- A corner post of a camera gantry over a conveyor. Turned half round, it also serves the opposite corner.
- Datum: floor and post axis; x points outward, y along the conveyor into the gantry.
- Foot: an 80 × 80 mm plate with its top at 80 mm, and four M8 screws from below at ±20 mm.
- Two rails meet the +y face at heights of 855 and 2,200 mm, each with two M8 threads at x = ±20 mm.
- Two cross bars meet the −x face at 1,855 and 2,270 mm, on y = −20 mm. Each has two M8 threads, 11 mm above and below its middle, and is 60 mm high.
- The threads are 25 mm deep. No screw head may stand proud.
- An emergency stop, a header and cables are added later, at heights still to be set.
- The gantry must pass a door 2.6 m high. 60 a year.

Fittings whose height isn't settled call for grooves, so the post is a stock slotted profile of 80 × 80 mm in aluminium. Sliding nuts then go anywhere along it until the rails and bars are screwed on. Their screws block six of the eight grooves, so the nuts for the stop and the header are slid in first; they can still be shifted between the screws. It is sawn to 2,220 mm and ends at 2,300 mm, level with the upper cross bar and well under the door.

The profile's four core bores lie at ±20 mm. Tapped M8, 25 mm deep, they take the foot plate's screws without a welded part.

Rails and bars are held by long screws right through the post. There are eight cross holes of 9 mm, four along x and four along y, at heights where they don't meet. Each starts with a 14 mm counterbore down to the groove's floor, 12.2 mm deep, which hides the head. That leaves 67.8 mm to pass, so an M8 × 90 screw reaches 22 mm into the 25 mm thread. The post is powder coated.

CAD program (CadQuery, mm):

```python
"""Right post."""

import cadquery as cq

CLEAR = {3: 3.4, 4: 4.5, 5: 5.5, 6: 6.6, 8: 9, 12: 13.5}  # ISO 273 clearance holes
FOOT_PLATE_T = 20
FOOT_PLATE_Z = 60
POST = 80
GANTRY_H = 2300
POST_Z = FOOT_PLATE_Z + FOOT_PLATE_T
GROOVE = [(4.1, -1), (4.1, 4.5), (10, 4.5), (10, 6.5), (4.3, 12.2)]  # half of a T-slot 8, as (across, depth)
GROOVE_DEPTH = GROOVE[-1][1]
CELL = 40
CORE = 6.8
CORE_THREAD, HEAD_ROOM = 25, 14  # M8 in the core bores; the screws' heads are sunk to the grooves' floor
LOW_RAIL_Z = 855
TOP_RAIL_Z = 2200
BAR_CORES = 22
HEADER_ZS = (1855, 2270)


def spaced(count, pitch, middle=0):
    return [middle + pitch * (k - (count - 1) / 2) for k in range(count)]


POST_CORES = [(x, y) for x in spaced(2, CELL) for y in spaced(2, CELL)]
VOID = [(12.5, 7.5), (7.5, 12.5), (7.5, 17), (-7.5, 17), (-7.5, 12.5), (-12.5, 7.5)]  # hollow between two cells, toward one face


def post_profile(length):
    """A slot-8 aluminium profile, with a groove in each cell of each face."""
    profile = cq.Workplane("XY").box(POST, POST, length, centered=(True, True, False)).edges("|Z").fillet(3)
    groove = (
        cq.Workplane("XY", origin=(0, POST / 2, 0))
        .polyline([*((u, -v) for u, v in GROOVE), *((-u, -v) for u, v in GROOVE[::-1])])
        .close()
        .extrude(length)
    )
    arm = (
        cq.Workplane("XY")
        .polyline([(u, v + CELL / 2) for u, v in VOID] + [(VOID[-1][0], 0), (VOID[0][0], 0)])
        .close()
        .extrude(length)
    )
    for turn in (0, 90, 180, 270):
        for u in spaced(2, CELL):
            profile = profile.cut(groove.translate((u, 0, 0)).rotate((0, 0, 0), (0, 0, 1), turn))
        profile = profile.cut(arm.rotate((0, 0, 0), (0, 0, 1), turn))
    return profile.cut(cq.Workplane("XY").pushPoints(POST_CORES).circle(CORE / 2).extrude(length))


post = (
    post_profile(GANTRY_H - POST_Z)
    .translate((0, 0, POST_Z))
    .cut(cq.Workplane("XY").pushPoints(POST_CORES).circle(8 / 2).extrude(POST_Z + CORE_THREAD))
)
post = (
    post.copyWorkplane(cq.Workplane("YZ", origin=(POST / 2, 0, 0)))
    .pushPoints([(-CELL / 2, z) for bar in HEADER_ZS for z in spaced(2, BAR_CORES, bar)])
    .cboreHole(CLEAR[8], HEAD_ROOM, GROOVE_DEPTH, POST)
    .copyWorkplane(cq.Workplane("XZ", origin=(0, -POST / 2, 0)))
    .pushPoints([(x, z) for x in spaced(2, CELL) for z in (LOW_RAIL_Z, TOP_RAIL_Z)])
    .cboreHole(CLEAR[8], HEAD_ROOM, GROOVE_DEPTH, POST)
)

result = post
```
